- Axle for the cutting wheel of a hand pipe cutter; the fitter takes it out with a screwdriver to change the wheel.
- Datum: mid-plane of the zinc jaw, z = 0. The jaw is 23 mm wide.
- Wheel: bore Ø5.0, 5.94 mm wide, between faces at z ±3. It must turn freely however hard this piece is tightened.
- Jaw hole from the near side: recess Ø7 down to z 9.2, then Ø5.0 to z −4.8, ending in a drill's cone, then M4 through the far side.
- Nothing may stand out of the jaw.
- Radial load at the wheel 690 N, at worst 1,800 N.
- Damp, little grease.
- 10,000 a year.

Tightening must not clamp the wheel, so the axle stops on its own shoulder. The Ø4.96 shank is 14.3 mm long and seats in the cone at z −4.8, while the head is still 0.3 mm off its recess floor. The cheeks are never drawn together.

The head is Ø6.6 × 2 mm and ends flush, with a 1 mm slot. The M4 end brings the length under the head to 20.8 mm, just inside the far face.

I count half the load on each cheek. In shear that is 900 / 19.3 = 47 MPa, which is easy. The far cheek is the weak place: only 1.8 mm of shank bears there, so the zinc sees 101 MPa at worst.

It is cold-headed from 16MnCr5 with a rolled thread. The shank is then case-hardened and ground, because the wheel rubs on it, and the piece is blackened.

CAD program (FreeCAD, mm):

```python
"""Wheel axle. Here z = 0 is the underside of the head, which lies at z 9.5 in the jaw."""

import math
import FreeCAD as App
import Part
from FreeCAD import Vector

DRILL_POINT = math.tan(math.radians(31))  # depth of a drill's cone for each mm of radius
HEAD_D = 6.6
HEAD_H = 2
SLOT_W = 1
SLOT_DEPTH = 1
AXLE_D = 4.96
AXLE_SHANK_L = 14.3
AXLE_L = 20.8
AXLE_THREAD = 4


def slotted_screw(d, length):
    """The head stands on z = 0."""
    head = Part.makeCylinder(HEAD_D / 2, HEAD_H)
    top_edges = [e for e in head.Edges if e.BoundBox.ZMin > HEAD_H / 2]
    head = head.makeFillet(0.3, top_edges)
    thread = Part.makeCylinder(d / 2, length, Vector(0, 0, -length))
    slot = Part.makeBox(
        2 * HEAD_D,
        SLOT_W,
        SLOT_DEPTH,
        Vector(-HEAD_D, -SLOT_W / 2, HEAD_H - SLOT_DEPTH),
    )
    return head.fuse(thread).cut(slot)


cone_end = -AXLE_SHANK_L - (AXLE_D - AXLE_THREAD) / 2 * DRILL_POINT
profile = Part.makePolygon(
    [
        Vector(0, 0, 0),
        Vector(AXLE_D / 2, 0, 0),
        Vector(AXLE_D / 2, 0, -AXLE_SHANK_L),
        Vector(AXLE_THREAD / 2, 0, cone_end),
        Vector(0, 0, cone_end),
        Vector(0, 0, 0),
    ]
)
shank = Part.Face(profile).revolve(Vector(0, 0, 0), Vector(0, 0, 1), 360)

result = slotted_screw(AXLE_THREAD, AXLE_L).fuse(shank).removeSplitter()
Part.show(result)
```
